In a four-stage servo gear train, this piece takes the drive from one neighbour and passes it to the next, turning freely on a shaft that moves more slowly. The datum is the face that it rests on, height 0.
- Shaft: brass, 1.4 mm.
- Driven by a nylon pinion: 10 teeth, module 0.2, 20°, shift +0.5, tip 2.56 mm, heights −0.3 to 1.55 mm. Reduction 5 : 1.
- Drives a glass-filled nylon wheel: 37 teeth, module 0.25, 25°, shift −0.78, tip 9.32 mm, heights 1.6 to 3.4 mm. Reduction 37 : 12.
- Both mates turn on one axis, 6.0 mm from the shaft.
- A wheel below ends at −0.3 mm; a gear above starts at 3.65 mm.
- The case leaves a 10.5 mm circle at the level of the driving pinion.
- Worst torque 0.024 N·m, at stall; greased.
- Make 200,000 a year.

Wheel and pinion are one moulding, formed in one insert with the bore's pin so that they run true. The wheel has 50 teeth and is 10.16 mm across, which leaves about 0.15 mm to the case. The pinion has 12 teeth.

At stall the pinion's tooth force is 24 / (6 × 12/49) = 16 N. Estimated root stress is a little over 50 MPa on both sets of teeth. Moist plain nylon bears 45 MPa and acetal 65, so the piece is acetal, which also runs well against both nylon mates.

The wheel is 1.2 mm wide and stays 0.35 mm below the driven wheel, more than end play and rocking take up. The whole gear is 3.5 mm high, with 0.05 mm of play below and 0.1 above.

The bore is 1.43 mm, which leaves a rim of 0.58 mm under the pinion's teeth. Three gates end in 0.2 mm dimples in the lower face, so their stubs touch nothing. Chamfers on the pinion's upper end help the next wheel drop on.

The part in CadQuery (millimetres):

```python
"""Second gear. Z = 0 is its own lower face, 0.05 mm above the brief's datum."""

from math import acos, cos, degrees, pi, radians, sin, tan
import cadquery as cq

TOP_SEAM = 15.8
END_PLAY = 0.05  # at each thrust face
RUN_PLAY = 0.03
PASS_GAP = 0.1  # between faces that pass without bearing: here, to the gear above
LEAD_IN, SMALL_LEAD_IN, SHAFT_CHAMFER = 0.3, 0.2, 0.1
PAD_H = 0.2


class Teeth:
    def __init__(self, module, count, angle, shift, tip_d, root_d):
        self.module, self.count, self.angle = module, count, angle
        self.shift, self.tip_d, self.root_d = shift, tip_d, root_d


BACKLASH, ROOT_ROUND = 0.1, 0.4  # in modules
SECOND_WHEEL = Teeth(0.2, 50, 20, -0.5, 10.16, 9.34)
SECOND_PINION = Teeth(0.25, 12, 25, 0.3, 3.6, 2.58)
FIRST_W, SECOND_W, THIRD_W = 0.7, 1.2, 1.8  # widths of the wheels
WHEEL_GAP, OUTPUT_GAP = 0.35, 0.25  # between wheels that overlap: more than their end play and their rock together
FIRST_Z = TOP_SEAM + PAD_H + END_PLAY
SECOND_Z = FIRST_Z + FIRST_W + WHEEL_GAP
THIRD_Z = SECOND_Z + SECOND_W + WHEEL_GAP
OUTPUT_Z = THIRD_Z + THIRD_W + OUTPUT_GAP
SECOND_H = OUTPUT_Z - PASS_GAP - SECOND_Z
DIMPLE_D, DIMPLE_DEPTH, DIMPLES_R = 0.6, 0.2, 3.4  # three in each wheel's lower face hide the stubs of its gates
DIMPLES = [(DIMPLES_R * cos(radians(angle)), DIMPLES_R * sin(radians(angle))) for angle in (60, 180, 300)]
POT_SHAFT_D = 1.4


def polar(radius, angle):
    return radius * cos(radians(angle)), radius * sin(radians(angle))


def turned(points, angle):
    c, s = polar(1, angle)
    return [(x * c - y * s, x * s + y * c) for x, y in points]


def toothed(teeth, z=0):
    """A gear's outline with one tooth on +X: involute flanks and round roots."""
    alpha = radians(teeth.angle)
    base_r, tip_r, root_r = teeth.module * teeth.count / 2 * cos(alpha), teeth.tip_d / 2, teeth.root_d / 2
    half_tooth = (pi / 2 + 2 * teeth.shift * tan(alpha) - BACKLASH / 2) / teeth.count + tan(alpha) - alpha
    foot_r = root_r + ROOT_ROUND * teeth.module

    def half_gap(radius):
        pressure = acos(base_r / radius)
        return degrees(pi / teeth.count - half_tooth + tan(pressure) - pressure)

    radii = [foot_r + (tip_r - foot_r) * (k / 4) ** 1.5 for k in range(5)]
    foot_x, foot_y = polar(foot_r, half_gap(foot_r))
    lean = radians(half_gap(foot_r)) + acos(base_r / foot_r)
    sag = (foot_x - root_r) * 4 / 3  # a cubic arch reaches three quarters of the way to its handles
    handle_x, handle_y = foot_x - sag, foot_y - sag * tan(lean)

    flank_in = [polar(r, -half_gap(r)) for r in reversed(radii)]
    root = [(handle_x, -handle_y), (handle_x, handle_y), (foot_x, foot_y)]
    flank_out = [polar(r, half_gap(r)) for r in radii]

    pitch = 360 / teeth.count
    outline = cq.Workplane("XY", origin=(0, 0, z)).moveTo(*polar(tip_r, pitch / 2 - half_gap(tip_r)))
    for k in range(teeth.count):
        middle = (k + 0.5) * pitch
        outline = (
            outline.spline(turned(flank_in[1:], middle), includeCurrent=True)
            .bezier(turned(root, middle), includeCurrent=True)
            .spline(turned(flank_out[1:], middle), includeCurrent=True)
            .threePointArc(
                polar(tip_r, middle + pitch / 2),
                polar(tip_r, middle + pitch - half_gap(tip_r)),
            )
        )
    return outline.close()


def lead_in(d, size, at=(0, 0)):
    """The cone that chamfers the mouth of a bore in the lower face."""
    return cq.Workplane(obj=cq.Solid.makeCone(d / 2 + size, d / 2, size, pnt=cq.Vector(*at, 0)))


def chamfered_end(teeth, z, length):
    """Teeth from height z up, their upper ends chamfered so that they find their mates."""
    return (
        cq.Workplane("XY", origin=(0, 0, z))
        .circle(teeth.tip_d / 2 + SHAFT_CHAMFER)
        .extrude(length)
        .faces(">Z")
        .edges()
        .chamfer(LEAD_IN + SHAFT_CHAMFER)
        .intersect(toothed(teeth, z).extrude(length))
    )


wheel = SECOND_WHEEL
width = SECOND_W
pinion = SECOND_PINION
height = SECOND_H
shaft_d = POT_SHAFT_D

gear = (
    toothed(wheel)
    .extrude(width)
    .union(chamfered_end(pinion, width, height - width))
    .cut(cq.Workplane("XY").circle((shaft_d + RUN_PLAY) / 2).extrude(height))
    .cut(lead_in(shaft_d + RUN_PLAY, SMALL_LEAD_IN))
)
for at in DIMPLES:
    gear = gear.cut(lead_in(DIMPLE_D, DIMPLE_DEPTH, at))

result = gear
```
